- Closes a drone's slide-in battery for good; the user must not get at the cell.
- Datum: x 0 on the case's centre line, y 0 at its front end, z 0 on its rim, mm.
- Case: ABS, 22.4 x 55.9 outside, corners 1.2 radius, walls 0.9 at the rim. The rim is open for sockets at x ±4.2 in the front, and at y 3.2 to 11.8 on the +x side.
- Cell: 20 wide, top at z -0.8, from y 14.5 back.
- Charge board: top at z -4.4. One end has a screw; the other only sits on a peg at (2, 12) and must not lift off.
- Charge lamp under (-8.5, 9.9), to be seen from outside.
- The battery slides front first into a mouth whose top is at z 1.5.
- Handling loads only.
- 300,000 a year.

A lid of the same ABS can be welded to the case by ultrasound, which needs no screws near the cell and can't be opened by hand. A ridge 0.4 mm wide and 0.3 mm high runs along the middle of the 0.9 mm rim. It melts first and makes the joint; it stops at the two socket openings.

The plate is 1.1 mm thick, which leaves 0.4 mm under the mouth. Its front edge is sloped, 0.6 mm high over 1.2 mm, so that it finds its way in.

Low ribs, 0.7 mm deep, fit inside the side walls and behind the front wall with 0.05 mm of play and place the lid for welding, sideways and toward the front. They end just above the cell. Toward the rear the ends of the side ribs place it, at y 54.95, with the same play off the rear wall: if they stopped 0.4 mm short of that wall, the lid could sit so far back that its ridge hangs 0.15 mm off the wall at both ends. Their outer rear corners are rounded to 0.3 mm to clear the case's corners. One longer rib reaches down to z -4.1 over the board's peg. The 0.3 mm gap keeps it off the board while the weld vibrates, yet the board can't climb off its peg. A 1.4 mm hole shows the lamp.

The model, in CadQuery:

```python
"""Battery lid. Welded on by ultrasound. It is drawn as moulded, with the ridge that melts into the case's rim.
Here the case's front end lies at y = 4.5 and its rim at z = 33; take these off to get the brief's y and z."""

import math
import cadquery as cq

SKIN = 1.1  # thickness of the plate, and of the rib over the board's peg
RIB = 0.9
DRAFT = 1.0
RIB_DRAFT = 0.6
FAR = 120  # beyond any piece
CELL_Y = 19
CASE_X, CASE_Y, CASE_Z = 11.2, (4.5, 60.4), (23.25, 33)
CHARGER_Z = 27.8
CHARGER_T = 0.8
CHARGER_PEG = (2, 16.5)
USB_Y = 12
CHARGE_LAMP = (-8.5, 14.4)
CASE_LEAD = 0.6  # chamfer at the nose
CASE_RADIUS = 1.2
WELD_RIDGE = (0.4, 0.3)  # energy director: width, height


def slope(angle):
    return math.tan(math.radians(angle))


def outline(inset):
    """The case's plan with its rounded corners, inset all round."""
    width, length = 2 * (CASE_X - inset), CASE_Y[1] - CASE_Y[0] - 2 * inset
    return cq.Sketch().rect(width, length).vertices().fillet(CASE_RADIUS - inset)


def tapered(z0, z1, inset0, inset1):
    """A block with the case's plan, inset by these amounts at z0 and z1."""
    end = outline(inset1).moved(cq.Location(cq.Vector(0, 0, z1 - z0)))
    return cq.Workplane(origin=(0, sum(CASE_Y) / 2, z0)).placeSketch(outline(inset0), end).loft(ruled=True)


def rib(x0, x1, y0, y1, root, tip):
    """A drafted block that has these sizes at its tip."""
    width, length = x1 - x0, y1 - y0
    growth = 2 * (root - tip) * slope(RIB_DRAFT)
    return (
        cq.Workplane(origin=((x0 + x1) / 2, (y0 + y1) / 2, tip))
        .rect(width, length)
        .workplane(offset=root - tip)
        .rect(width + growth, length + growth)
        .loft(ruled=True)
    )


def weld_ridge():
    """Runs along the middle of the case's rim, and ends at its openings."""
    (width, height), front, rim = WELD_RIDGE, CASE_Y[0], CASE_Z[1]
    flank = width / 2 - 0.03
    outer, inner = (RIB - width) / 2, (RIB + width) / 2
    return (
        tapered(rim, rim - height, outer, outer + flank)
        .cut(tapered(rim, rim - height, inner, inner - flank))
        # for the blade socket and the charging socket
        .cut(rib(-4.2, 4.2, front - 1, front + 1.5, rim + 1, CHARGER_Z + CHARGER_T - 0.1))
        .cut(rib(CASE_X - 1.5, CASE_X + 1, USB_Y - 4.3, USB_Y + 4.3, rim + 1, CHARGER_Z + 0.4))
    )


(front, rear), rim = CASE_Y, CASE_Z[1]
inner = CASE_X - RIB - 0.05
top = rim + SKIN

lid = tapered(rim, top, 0, SKIN * slope(DRAFT)).faces(">Z").edges().chamfer(0.2)

lead_in = (
    cq.Workplane("YZ")
    .polyline([
        (front - 1, top - CASE_LEAD - 0.5),
        (front + 2 * CASE_LEAD + 1, top + 0.5),
        (front - 1, top + 0.5),
    ])
    .close()
    .extrude(FAR, both=True)
)
lid = lid.cut(lead_in).union(weld_ridge())

# their ends meet the rear wall, rounded to clear the case's corners
side_rib = (
    cq.Workplane(origin=(inner - RIB, CELL_Y, rim - 0.7))
    .box(RIB, rear - RIB - 0.05 - CELL_Y, 0.7, centered=False)
    .edges("|Z and >X and >Y")
    .fillet(0.3)
)
lid = lid.union(side_rib).union(side_rib.mirror("YZ"))

front_rib = (
    cq.Workplane(origin=(-inner + 0.4, front + RIB + 0.05, rim - 0.7))
    .box(inner - 0.4 - 5, RIB, 0.7, centered=False)
)
lid = lid.union(front_rib)

# keeps the board on its peg, and is clear of it under the horn
peg_x, peg_y = CHARGER_PEG
lid = lid.union(
    rib(peg_x - 1.5, peg_x + 1.5, peg_y - SKIN / 2, peg_y + SKIN / 2, rim, CHARGER_Z + CHARGER_T + 0.3)
)

lid = lid.faces(">Z").workplane(origin=(*CHARGE_LAMP, top)).hole(2 * 0.7)

result = lid
```
